- Low rail at each end of a clean bench's stand. It carries two castors and one end of a long cross rail.
- Positions are from mid-length. The rail fits between two 40 mm square legs with facing walls 667 mm apart.
- Castors: vertical M12 stems at 265 mm either side. A steel sleeve, 18 mm outside and 40 mm long, surrounds each stem and takes its tightening force. The wheel swivels and touches the floor 20 mm to one side of the stem's axis.
- Cross rail: meets the inner face at mid-length. It ends in a closed 40 × 40 mm plate with a central M10 thread, and must be removable from outside the stand.
- Load: if one castor loses the floor, a diagonal pair carries the bench. Each then takes (265 kg × 9.81 + 230 N) / 2 = 1,415 N.
- Room air at 15 to 35 °C; wiped with 70% ethanol.
- 800 a year, for both ends.

- **What governs:** a castor pushes up with 1,415 N only 68.5 mm from a leg, just where the rail is drilled.
- **Stock:** S235 tube, 40 × 40 × 2.5 mm, sawn to 667 mm, drilled, welded and powder-coated. Its height equals the sleeve length.
- **Castor holes:** 18.25 mm through both walls, 530 mm apart. The 18 mm sleeves slide in with 0.125 mm all round and are welded. Without them the M12 nuts would pull the hollow tube together.
- **Stress:** worst with the wheel swivelled towards mid-length, 68.5 + 20 = 88.5 mm from the leg. With the ends taken as hinged, the moment at the stem is 1,415 × 88.5 × 598.5 / 667 = 112 N·m. Ignoring the sleeve, the drilled section has about 2,500 mm³, which gives 45 MPa; S235 yields at 235 MPa.
- **Cross rail:** an 11 mm hole in the inner wall takes the M10 screw. A 19 mm hole opposite lets its 17.5 mm head through, so it bears on the inner wall only.
- **Both ends:** the pattern is symmetrical, so the rail is turned round for the other side.

CAD program (FreeCAD, mm):

```python
"""Lower side rail, drawn along z from mid-length; x is the vertical and +y faces the cross rail."""

import FreeCAD as App
import Part
from FreeCAD import Vector

DEPTH = 747
SQUARE, SQUARE_WALL, SQUARE_R = 40, 2.5, 5
SIDE_RAIL_L = DEPTH - 2 * SQUARE
BOLT_HOLE, ACCESS = 11, 19                 # bolts go in through the far wall and bear on the near one
CASTOR_PITCH = 530
CRUSH_D = 18
SIDES = (1, -1)
FRONT = Vector(0, -1, 0)
REAR = Vector(0, 1, 0)
RIGHT = Vector(1, 0, 0)


def rounded_bar(size, radius, length):
    """Square bar along z about its middle, with rounded long edges."""
    bar = Part.makeBox(size, size, length, Vector(-size / 2, -size / 2, -length / 2))
    return bar.makeFillet(radius, [e for e in bar.Edges if e.BoundBox.ZLength > length / 2])


def square_tube(length, stations=(), *holes):
    """Tube along z about its middle, with holes (wall, diameter) at each station."""
    tube = rounded_bar(SQUARE, SQUARE_R, length).cut(
        rounded_bar(SQUARE - 2 * SQUARE_WALL, SQUARE_R - SQUARE_WALL, length))
    for wall, d in holes:
        for z in stations:
            start = Vector(0, 0, z) + wall * (SQUARE / 2 - 4)
            tube = tube.cut(Part.makeCylinder(d / 2, 8, start, wall))
    return tube


rail = square_tube(SIDE_RAIL_L, [0], (REAR, BOLT_HOLE), (FRONT, ACCESS))
for s in SIDES:
    start = Vector(-SQUARE / 2 - 1, 0, s * CASTOR_PITCH / 2)
    rail = rail.cut(Part.makeCylinder((CRUSH_D + 0.25) / 2, SQUARE + 2, start, RIGHT))

result = rail
Part.show(result)
```
